Pinching a rubber tyre's bead onto the end of a small crawler's rim is this part's job, so that the tyre can't creep round under 2.94 N m of wheel torque, shared by two ends. The rim's end face runs from 44 to 56 mm in diameter and has six M3 threads, 5.8 mm deep, on a 50 mm circle; M3 x 8 cap screws are to be used. Outside it the bead, 2.5 mm thick and reaching to 67 mm, lies against a 62 mm shoulder, 2 mm back from that face. A fixed barrel of 28 mm passes through the middle. Tyres are changed by hand, in dry surroundings. The year's need is 1,200.

With 1,200 a year and no press tool, a flat ring cut by laser is the cheapest form. I use 3.04 mm aluminium 6061-T6 sheet, tumbled and anodised.

The outside is 66 mm, so the ring covers 5 mm of the bead all round. It seats on the rim's face and squeezes the bead by 0.5 mm, a fifth. With rubber of about 3 MPa stiffness that presses with 0.6 MPa on the 560 mm² before the shoulder, some 330 N. Each end has to hold about 1.47 N m at 30 mm radius, 49 N, so friction has ample reserve.

The overhang past the rim is short, and the sheet sees only about 2 MPa there. The screws, at six places, keep the pressure even.

The bore is 40 mm: 3.3 mm of metal stays inside the 3.4 mm screw holes, and 6 mm is free round the barrel. M3 x 8 screws then reach 5 mm into the rim, short of the threads' end. Both faces are alike, so it can't be fitted wrongly.

CAD program (CadQuery, mm):

```python
"""Bead ring."""

import math
import cadquery as cq


def on_circle(count, circle, start=0):
    return [(circle / 2 * math.cos(a), circle / 2 * math.sin(a)) for a in (math.radians(start + k * 360 / count) for k in range(count))]


CLEAR = {2: 2.4, 3: 3.4, 4: 4.5}
BEAD_SCREWS = 6
BEAD_HOLES = on_circle(BEAD_SCREWS, 50)
BEAD_RING_D, BEAD_RING_BORE, BEAD_RING_T = 66, 40, 3.04

result = (
    cq.Workplane("XY")
    .circle(BEAD_RING_D / 2)
    .circle(BEAD_RING_BORE / 2)
    .pushPoints(BEAD_HOLES)
    .circle(CLEAR[3] / 2)
    .extrude(BEAD_RING_T)
)
```
